A sprinkler has a spare outlet that feeds a second sprinkler. When it is not needed, this part closes it.

- The outlet has a G3/4 male thread. From its end face, the datum, the thread runs from about 2 to 12 mm back. The end is 24 mm outside and 19 mm inside.
- A rubber washer, 24.5 mm outside, 18 mm bore and 2 mm thick, seals on that end face. It should be squeezed by about 15% and must not fall out when the part is off.
- A socket on the sprinkler begins 16 mm behind the datum; stay clear of it.
- Surge pressure is 4.5 bar, which pushes outward with about 200 N.
- Wet fingers undo it, without tools.
- It lives outdoors. 200,000 are needed a year.

The load is modest and the part must be cheap, so it is a PP moulding from a two-part mould. A full G3/4 thread is 1.16 mm deep, too deep to strip off a core, so it is cut in the cored bore.

The end wall is 2.3 mm thick. Taken as a plate simply supported at its edge, it sees 1.24 × 0.45 × 12² / 2.3² = 15 MPa at 4.5 bar, about half of what PP bears before it yields.

The bore behind the thread is 24.2 mm, slightly under the washer's 24.5 mm, so the washer stays in by its own push fit. With the cap home, its floor stands 1.7 mm off the outlet's end and squeezes the 2 mm washer by 15%.

For wet fingers there are 24 round ribs along the side, running with the mould's pull, and a 32 mm rim at the mouth.

The model, in FreeCAD:

```python
"""End cap, mouth down, with Z = 0 at its mouth. With the cap home, the outlet's end face (the datum) is at Z = 11.4.

PORT_THREAD and CAP_AT are measured outward from the sprinkler's middle, 29.7 mm behind the datum.
"""

from math import radians, tan
import FreeCAD as App
import Part
from FreeCAD import Vector


class Thread:
    def __init__(self, d, pitch, angle, depth, flat):
        self.d, self.pitch, self.angle, self.depth, self.flat = d, pitch, angle, depth, flat


PORT = Thread(26.441, 1.814, 55, 1.16, 0.3)  # G3/4 (ISO 228)
PLAY, DRAFT = 0.05, 0.01  # by which a thread's radius lies under or over its size; slope of a cored bore
PORT_THREAD = 17.6
PORT_TURNS = 5.5
CAP_AT, CAP_H, CAP_FLOOR, CAP_R, CAP_RIM_R, CAP_RIM_H, CAP_RIBS = 18.3, 15.4, 13.1, 15.1, 16, 1.5, 24
CAP_GROOVE = PORT, PORT_THREAD - CAP_AT, PORT_TURNS + 0.5
ORIGIN, UP = Vector(0, 0, 0), Vector(0, 0, 1)


def outline(*corners):
    """A half section through corners (radius, height)."""
    return Part.makePolygon([Vector(r, 0, z) for r, z in corners + corners[:1]])


def helical(section, lead, turns):
    """A section in the XZ plane, screwed right-handed about Z, half a turn to a solid."""
    half = Part.Wire(Part.makeHelix(lead, lead / 2, 10)).makePipeShell([section], True, True)
    return [half.rotated(ORIGIN, UP, k * 180).translated(UP * (k * lead / 2)) for k in range(round(2 * turns))]


def bore_r(thread):
    return thread.d / 2 - thread.depth + PLAY


def vee(thread, tip_r, base_r, flat, z, turns):
    """Turns of that thread's form from height z upward, with a flat at their tip."""
    base = flat + 2 * tan(radians(thread.angle / 2)) * abs(base_r - tip_r)
    section = outline((base_r, z - base / 2), (tip_r, z - flat / 2), (tip_r, z + flat / 2), (base_r, z + base / 2))
    return helical(section, thread.pitch, turns)


def groove(thread, z, turns):
    """An inside thread, to be taken from a hole of bore_r."""
    return vee(thread, thread.d / 2 + PLAY, bore_r(thread) - 0.08, thread.flat, z, turns)


def cored(thread, mouth, floor):
    """Corners of the drafted hole for an inside thread, from its chamfered mouth to its floor."""
    r, depth = bore_r(thread), abs(floor - mouth)
    return [(thread.d / 2 + 0.15, mouth), (r + DRAFT * depth, mouth + (floor - mouth) * thread.depth / depth), (r, floor)]


def flutes(count, d, start, end):
    """Round rods from (radius, height) start to end, evenly spaced about Z: grip ribs or grooves."""
    a, b = Vector(start[0], 0, start[1]), Vector(end[0], 0, end[1])
    # drawn from b down to a, a rod has its seam on the side facing Z
    rod = Part.makeCylinder(d / 2, (a - b).Length, b, a - b)
    return [rod.rotated(ORIGIN, UP, (k + 0.5) * 360 / count) for k in range(count)]


def circles(shape):
    return [e for e in shape.Edges if isinstance(e.Curve, Part.Circle)]


threaded = True

cap = Part.Face(
    outline(
        (CAP_RIM_R, 0),
        (CAP_RIM_R - 0.05, CAP_RIM_H),
        (CAP_R, CAP_RIM_H),
        (CAP_R - 0.3, CAP_H),
        (0, CAP_H),
        (0, CAP_FLOOR),
        *cored(PORT, 0, CAP_FLOOR)[::-1],
    )
).revolve(ORIGIN, UP, 360)
# the rim's upper edge is the second largest circle
cap = cap.makeFillet(0.4, [sorted(circles(cap), key=lambda e: e.Curve.Radius)[-2]])
cap = cap.makeFillet(1, [max(circles(cap), key=lambda e: e.Curve.Center.z)])
cap = cap.fuse(flutes(CAP_RIBS, 1.4, (CAP_R - 0.15, CAP_RIM_H - 0.5), (CAP_R - 0.55, CAP_H - 1.8)))
if threaded:
    cap = cap.cut(groove(*CAP_GROOVE))

result = cap
Part.show(result)
```
